- Horizontal bar between two posts of a drum palletizer. Two bars, one above the other, make each long side; the upper one holds the guide that stops the drums.
- End plates at both ends, 76 mm wide, with their inner faces 2,106 mm apart.
- Three hangers meet the upper bar 388, 1,063 and 1,738 mm from one end. At peak they push it sideways with 1.3, 5.4 and 2.8 kN.
- Sensor strips are held by M4 screws at mid-height of one side face, 548 and 1,883 mm from the same end.
- All four bars should be interchangeable.
- Yearly need: 48.

Treated as simply supported, the upper bar has an end reaction of 4.23 kN. The moment at the middle hanger is 4.23 x 1.063 - 1.32 x 0.675 = 3.6 kN m.

A 100 x 50 x 4 tube, standing on edge, has about 18 cm³ in that direction and sees 200 MPa. S235 would leave hardly any margin, so the bar is S355. The welded end plates clamp it somewhat and lower the real stress.

The 100 mm side stands upright and gives the hangers a tall face to be welded to. The 50 mm width fits on the 76 mm end plates with room for the weld.

The tube is sawn square to 2,106 mm. Two M4 holes are tapped through one 4 mm wall. Every bar gets them, so upper and lower bars are the same piece.

The model, in build123d:

```python
"""Crossbar, drawn standing on end: z runs along it from the end that the hangers and strips are measured from, and its upright 100 mm side lies along x."""

from build123d import *

X, Y, Z = Vector(1, 0, 0), Vector(0, 1, 0), Vector(0, 0, 1)
UNDER = (Align.CENTER, Align.CENTER, Align.MAX)
POST = (100, 100, 4)
CROSSBAR = (100, 50, 4)
POST_YS = (0, 2250, 3300)
BAR_PAD_T = 12
BAR_END_T = 10
BAR_Y = POST[0] / 2 + BAR_PAD_T + BAR_END_T
BAR_L = POST_YS[1] - 2 * BAR_Y
LIGHT_BEAM_YS = (620, 1955)


def at(x=0, y=0, z=0, up=Z, along=None):
    """A place: the piece's own z points along up, its own x along along."""
    if along is None:
        along = Y if abs(up.X) > 0.9 else X
    return Location(Plane((x, y, z), x_dir=along, z_dir=up))


def hollow(section):
    w, h, wall = section
    with BuildSketch() as profile:
        RectangleRounded(w, h, 2 * wall)
        RectangleRounded(w - 2 * wall, h - 2 * wall, wall, mode=Mode.SUBTRACT)
    return profile.sketch


def drill(d, depth, mouths):
    """In a part: holes, each from its mouth down its own z."""
    with Locations(*mouths):
        Cylinder(d / 2, depth, align=UNDER, mode=Mode.SUBTRACT)


section = CROSSBAR
length = BAR_L
start = 0
end = 0
tapped = [(0, y - BAR_Y) for y in LIGHT_BEAM_YS]

spare = section[0] if start or end else 0
with BuildPart() as piece:
    extrude(Pos(0, 0, -spare) * hollow(section), amount=length + 2 * spare)
    if spare:
        split(bisect_by=Plane((0, 0, 0), z_dir=Z.rotate(Axis.Y, -start)), keep=Keep.TOP)
        split(bisect_by=Plane((0, 0, length), z_dir=Z.rotate(Axis.Y, -end)), keep=Keep.BOTTOM)
    if tapped:
        drill(4, 2 * section[2], [at(x, section[1] / 2, z, Y) for x, z in tapped])

result = piece.part
```
